- A plastic duct is screwed to three steel struts. At each one, this part must carry the screw's pull to the strut, because the plastic would creep.
- Datum: the strut's end face, 6 mm across with an M4 thread; heights run outward.
- Duct wall: has a 7 mm hole in line with the strut. Its inner face, a flat 8.5 mm wide with a 3.5 mm corner radius along each side, lies at 0.8 mm. Outside, at 6.6 mm, the hole has a 90° countersink 9.4 mm across.
- Screw: M4 countersunk, head 8.4 mm across, its top edge at 6.1 mm.
- The duct must not come off outward or inward once the screw is tight.
- Screw pull about 2 kN; a knock adds 220 N sideways.
- Seawater. 600 a year.

The screw's head has to land on steel, and the steel has to stand on the strut. A short 316 sleeve does this, turned complete on the bar; 316 matches screw and strut in seawater.

It is 4.9 mm high. Its mouth is countersunk from 6 to 4.3 mm, so the inner part of the head seats there while the head's rim lies over the plastic. The smallest bearing area, between 4.3 and 6 mm, is 13.8 mm²: 2,000 / 13.8 = 145 MPa, below the yield of soft 316.

At the strut's end a flange, 8.5 mm across and 0.8 mm thick, reaches 0.75 mm past the hole's edge all round. The duct's wall is held between this flange and the head, so it can move neither way, without taking the screw's full pull.

The body is 7.08 mm across, a press fit in the 7 mm hole. It goes in from inside and stays put while the duct is fitted.

CAD program (CadQuery, mm):

```python
"""Nozzle sleeve."""

import cadquery as cq

EDGE = 0.3  # broken edge
STRUT_TIP_R = 46.9
NOZZLE_D = 107
CSK_HEAD_D = 8.4
CSK_SINK = 0.5
CSK_CLEAR = 4.3
LIMITER_D, LIMITER_MOUTH_D = 7, 6  # a steel sleeve under each head takes the screw's pull to the strut, past the acetal
LIMITER_FLANGE_D, LIMITER_FLANGE_T = 8.5, 0.8  # the nozzle's wall lies between this flange and the screw's head, and so shuts the strut in
LIMITER_L = NOZZLE_D / 2 - CSK_SINK - (CSK_HEAD_D - LIMITER_MOUTH_D) / 2 - STRUT_TIP_R
BUSH_PRESS = 0.08

outside = LIMITER_D + BUSH_PRESS
sleeve = (
    cq.Workplane("XZ")
    .polyline([
        (CSK_CLEAR / 2, 0),
        (LIMITER_FLANGE_D / 2 - EDGE, 0),
        (LIMITER_FLANGE_D / 2, EDGE),
        (LIMITER_FLANGE_D / 2, LIMITER_FLANGE_T),
        (outside / 2, LIMITER_FLANGE_T),
        (outside / 2, LIMITER_L - EDGE),
        (outside / 2 - EDGE, LIMITER_L),
        (LIMITER_MOUTH_D / 2, LIMITER_L),
        (CSK_CLEAR / 2, LIMITER_L - (LIMITER_MOUTH_D - CSK_CLEAR) / 2),
    ])
    .close()
    .revolve(360, (0, 0, 0), (0, 1, 0))
)

result = sleeve
```
